Steel tables of up to 600 kg rest on the flat deck of a driverless carrier and must neither slide nor scratch it while it brakes at 0.5 m/s² down a 2 % slope; two pads, one at each end, carry them, which makes 600 a year. The deck is 640 × 850 mm with 80 mm corners. Its middle has to stay free for countersunk screws on a 285 mm circle, lifting threads at (±200, ±120) from the centre and a rubber plug that stands 1.5 mm proud, under one of the table's bars. The bars are 50 mm wide and touch each pad over about 47,000 mm², and the tables bring oil from the shop floor.

Oil settles the material: NBR stands it. Pressure is no issue, since 5,900 N over both pads' contact is about 0.06 MPa. Braking asks for only 420 N of grip under 600 kg, a friction of 0.07, so plain flat rubber will do.

The 3 mm thickness comes from the plug: it keeps the table's bar 1.5 mm above it. Each pad is 616 × 238 mm and starts 175 mm from the deck's middle, clear of the screws and the lifting threads. It stays 12 mm inside the deck's edge, and its outer corners of 68 mm run parallel to the deck's.

It is a plain outline without holes, so a steel-rule die cuts it from strip, and the same piece turned half round serves the other end. It is bonded down.

CAD program (build123d, mm):

```python
"""Deck pad."""

import math
from build123d import *

def pair(x, y):
    return [(-x, y), (x, y)]


DECK_W = 640
DECK_L = 850
DECK_R = 80
DECK_PAD_T = 3
DECK_PAD = [(x, y, 10) for x, y in pair(DECK_W / 2 - 12, 175)] + [(x, y, DECK_R - 12) for x, y in pair(12 - DECK_W / 2, DECK_L / 2 - 12)]


def outline(corners, plane=Plane.XY):
    """A face through corners (u, v) or (u, v, radius)."""
    spots, runs = [Vector(*c[:2]) for c in corners], []
    for k, corner in enumerate(corners):
        here = spots[k]
        if len(corner) == 2:
            runs.append([here])
            continue
        back, on = (spots[k - 1] - here).normalized(), (spots[(k + 1) % len(spots)] - here).normalized()
        half, radius = math.acos(back.dot(on)) / 2, corner[2]
        reach = radius / math.tan(half)
        runs.append([here + back * reach, here + (back + on).normalized() * (radius / math.sin(half) - radius), here + on * reach])
    edges = []
    for run, following in zip(runs, runs[1:] + runs[:1]):
        if len(run) == 3:
            edges.append(Edge.make_three_point_arc(*run))
        if (following[0] - run[-1]).length > 1e-6:
            edges.append(Edge.make_line(run[-1], following[0]))
    face = Face(Wire(edges))
    return plane * (face if face.normal_at().Z > 0 else -face)


with BuildPart() as mat:
    extrude(outline(DECK_PAD), DECK_PAD_T)

result = mat.part
```
